An upright slide of 11 kg, centred up to 190 mm in front of the column's axis, runs on this column. Heights count from its lower end. Its back sits in a groove 60.8 wide, with M5 screws at ±18 and 128, 178 and 228 high. Its front takes a 15 mm rail, 560 long from 5 high, with M4 screws at 60 pitch. A 42.3 mm square motor hangs inside from the top and shifts up to 0.75 mm each way to tension its belt, and its cable leaves by an M12 × 1.5 gland at the back, 428 high. Both ends are closed by plates with M4 screws on a 50 square, the upper one at 570. The left side carries M3 limit switches at 156.5 and 406.5, each with a locating peg 2.5 in diameter and 2 long, 8 above its screw, and a terminal block at 458, all 16 forward of the middle, and M4 cable clips go at 475 on the left, 16 back, and 372 on the right, 10 forward. Thirty a year.

The groove asks for 60 mm outside and the motor, with its shift, for 43.8 mm inside. A square tube with 8 mm walls gives 44 mm inside, and those walls are thick enough to tap, so most parts screw straight into the column. I saw it from 6061 tube to 570 mm. At full shift the motor has only 0.1 mm to spare on each side, and the walls of drawn tube vary by more than that, so where a tube is tighter I mill its top 54 mm out to 44 mm inside.

Stiffness is ample. 108 N at 190 mm is 20.5 N m, and over the 392 mm above the middle of its mounting the column turns by 20,500 × 392 / (69,000 × 768,000) = 0.15 mrad.

Drawn tube is not straight enough for a rail, so I mill a bed 1 mm deep along the front. It is 20 mm wide for a 15 mm rail, and one flank is the datum that the rail is pushed against.

The end threads are 11 mm deep and lie in the tube's corners, where two walls meet and there is most metal.

The part in FreeCAD (millimetres):

```python
"""Column."""

import FreeCAD as App
import Part
from FreeCAD import Vector

PITCH = {3: 0.5, 4: 0.7, 5: 0.8, 6: 1.0, 8: 1.25, 12: 1.75}
TAP_DRILL = {3: 2.5, 4: 3.3, 5: 4.2, 6: 5.0, 8: 6.8, 12: 10.2}
RAIL_W = 15
RAIL_PITCH = 60
BED_SPARE = 5
CLIP_EAR = 17
TUBE_CORNER = 2
CORNERS = [(u, v) for u in (-1, 1) for v in (-1, 1)]
FLAG = (36, 14, 3)
SWITCH_SPOT, SWITCH_PEG_X, SWITCH_PEG = 8.5, -8, (2.5, 2)  # from its screw: the sensing spot, away from the lead, and the peg that keeps it from turning
Z_SWITCH_EARLY = 7
X_UNIT_AT = (518, -80, 830)
SADDLE_HOLES = [(u * 18, v * 50) for u in (-1, 1) for v in (-1, 0, 1)]
COLUMN, COLUMN_WALL, COLUMN_Z, COLUMN_L, COLUMN_PORTS = 60, 8, 652, 570, 50
Z_RAIL_L, Z_RAIL_Z = 560, 657
Z_BED_DEPTH = 1
NUT_BRACKET = (29, 20, 30)
NUT_BRACKET_Z = 1000
Z_RANGE = [-215, 35]
Z_SWITCH_Y = -16
Z_SWITCH_ZS = [NUT_BRACKET_Z + NUT_BRACKET[2] / 2 + end + s * (FLAG[1] / 2 - Z_SWITCH_EARLY) + SWITCH_SPOT for end, s in zip(Z_RANGE, (-1, 1))]
Z_TERMINAL_Z = 1110
Z_LIMIT_CLIP_Y = 16
Z_CABLE_Z = 1080
Z_CLIP_Y = -10
Z_CLIP_Z = 1024
UP, DOWN = Vector(0, 0, 1), Vector(0, 0, -1)
RIGHT, LEFT = Vector(1, 0, 0), Vector(-1, 0, 0)
BACK, FRONT = Vector(0, 1, 0), Vector(0, -1, 0)


def square(size, x=0, y=0):
    return [(x + u * size / 2, y + v * size / 2) for u, v in CORNERS]


def rail_holes(length):
    count = int((length - RAIL_W) // RAIL_PITCH)
    return [(length - count * RAIL_PITCH) / 2 + k * RAIL_PITCH for k in range(count + 1)]


def spots(points, z):
    """Places at these x, y on the face at z."""
    return [Vector(x, y, z) for x, y in points]


def holes(body, places, way, d, depth):
    """Drill into the face that looks along way."""
    return body.cut([Part.makeCylinder(d / 2, depth, place, way * -1) for place in places])


def blind_threads(body, places, way, m, depth):
    body = holes(body, places, way, m, depth)
    return holes(body, places, way, TAP_DRILL[m], depth + 3 * PITCH[m])


def switch_seats(body, places, way, across, through):
    body = holes(body, places, way, 3, through)
    pegs = [place + across * SWITCH_PEG_X for place in places]
    return holes(body, pegs, way, SWITCH_PEG[0] + 0.1, SWITCH_PEG[1] + 1)


def tube(size, thickness, length):
    outer = Part.makeBox(size, size, length, Vector(-size / 2, -size / 2, 0))
    outer = outer.makeFillet(TUBE_CORNER, [e for e in outer.Edges if e.BoundBox.ZLength > length / 2])
    bore = size - 2 * thickness
    return outer.cut(Part.makeBox(bore, bore, length, Vector(-bore / 2, -bore / 2, 0)))


Z_SWITCHES = [Vector(-COLUMN / 2, Z_SWITCH_Y, z) for z in Z_SWITCH_ZS]
Z_TERMINAL = Vector(-COLUMN / 2, Z_SWITCH_Y, Z_TERMINAL_Z)
Z_LIMIT_CLIP = Vector(-COLUMN / 2, Z_LIMIT_CLIP_Y, Z_TERMINAL_Z + CLIP_EAR)
COLUMN_CLIP = Vector(COLUMN / 2, Z_CLIP_Y, Z_CLIP_Z)

half, lowered = COLUMN / 2, Vector(0, 0, -COLUMN_Z)
part = tube(COLUMN, COLUMN_WALL, COLUMN_L)
part = part.cut(Part.makeBox(RAIL_W + BED_SPARE, Z_BED_DEPTH, COLUMN_L, Vector(-RAIL_W / 2 - BED_SPARE, -half, 0)))
part = holes(part, [Vector(0, -half, Z_RAIL_Z - COLUMN_Z + z) for z in rail_holes(Z_RAIL_L)], FRONT, 4, COLUMN_WALL)
part = holes(part, [Vector(x, half, X_UNIT_AT[2] - COLUMN_Z + z) for x, z in SADDLE_HOLES], BACK, 5, COLUMN_WALL)
part = switch_seats(part, [place + lowered for place in Z_SWITCHES], LEFT, DOWN, COLUMN_WALL)
part = holes(part, [Z_TERMINAL + lowered], LEFT, 3, COLUMN_WALL)
part = holes(part, [Z_LIMIT_CLIP + lowered], LEFT, 4, COLUMN_WALL)
part = holes(part, [COLUMN_CLIP + lowered], RIGHT, 4, COLUMN_WALL)
part = holes(part, [Vector(0, half, Z_CABLE_Z - COLUMN_Z)], BACK, 12, COLUMN_WALL)  # M12 x 1.5
part = blind_threads(part, spots(square(COLUMN_PORTS), 0), DOWN, 4, 11)
part = blind_threads(part, spots(square(COLUMN_PORTS), COLUMN_L), UP, 4, 11)

result = part
Part.show(result)
```
